Two of these join a lift's carriage plate to the two arms that carry a patient. Measured from the plate's middle height, the steel plate runs from −120 to +120 mm and is 8 thick. The arm is a steel box tube, 30 wide and 40 high, centred at +100; its rear end stands 30 mm ahead of the plate. Each arm brings 650 N down, 587 mm ahead of its rear end, so 380 N m. On one side a 6.4 mm supply cable comes through the plate at +100 and must go on into the arm. The carriage is coated as a whole. We need 160 a year for indoor use.

The gap between plate and arm is 30 mm, so a 30 × 30 × 3 box tube fills it without machining. Sawing, one drilling and welding are all it needs.

It is 240 mm long and set 8 mm higher than the plate, from −112 to +128. That leaves a ledge of 8 mm above the arm and 8 mm of bare plate below the stile, each with room for a weld. The length spreads the arm's moment down the plate.

The tube's section modulus is about 2,480 mm³. Even if it took the whole 380 N m alone, its full section would see 153 MPa, so S355 leaves a factor of 2.3 there.

A 20 mm hole through front and rear walls at +100 passes the cable with room to thread it. It lies level with the arm, above the section that bends most, but it takes two thirds of both walls and leaves a section modulus of about 1,020 mm³. At the hole's middle half the moment has come in, 190 N m, which gives 186 MPa if the tube bears it alone. A little lower the stress peaks at about 210 MPa, so the hole sets the tube's factor: 1.7 in S355, which is still enough.

The model, in CadQuery:

```python
"""Carriage stile."""

import cadquery as cq

LIFT_RANGE = (-260, 240)
TUBE_R = 4
RAIL_L = 740
STROKE = LIFT_RANGE[1] - LIFT_RANGE[0]
CARRIAGE_H = RAIL_L - STROKE
STILE = 30
DOCK_Z = 917
DOCK_WALL = 3
CARRIAGE_Z = DOCK_Z - 100
TETHER_WAY = 20
ARM_H = 40


def box_tube(z, w, h, length, wall):
    plane = cq.Workplane("XY", origin=(0, 0, z))
    outer = plane.rect(w, h).extrude(length).edges("|Z").fillet(TUBE_R)
    inner = plane.rect(w - 2 * wall, h - 2 * wall).extrude(length).edges("|Z").fillet(TUBE_R - wall)
    return outer.cut(inner)


stile = box_tube(8 - CARRIAGE_H / 2, STILE, STILE, DOCK_Z - CARRIAGE_Z + (CARRIAGE_H + ARM_H) / 2, DOCK_WALL)
tether_way = (
    cq.Workplane("YZ", origin=(0, 0, DOCK_Z - CARRIAGE_Z))
    .circle(TETHER_WAY / 2)
    .extrude(STILE, both=True)
)

result = stile.cut(tether_way)
```
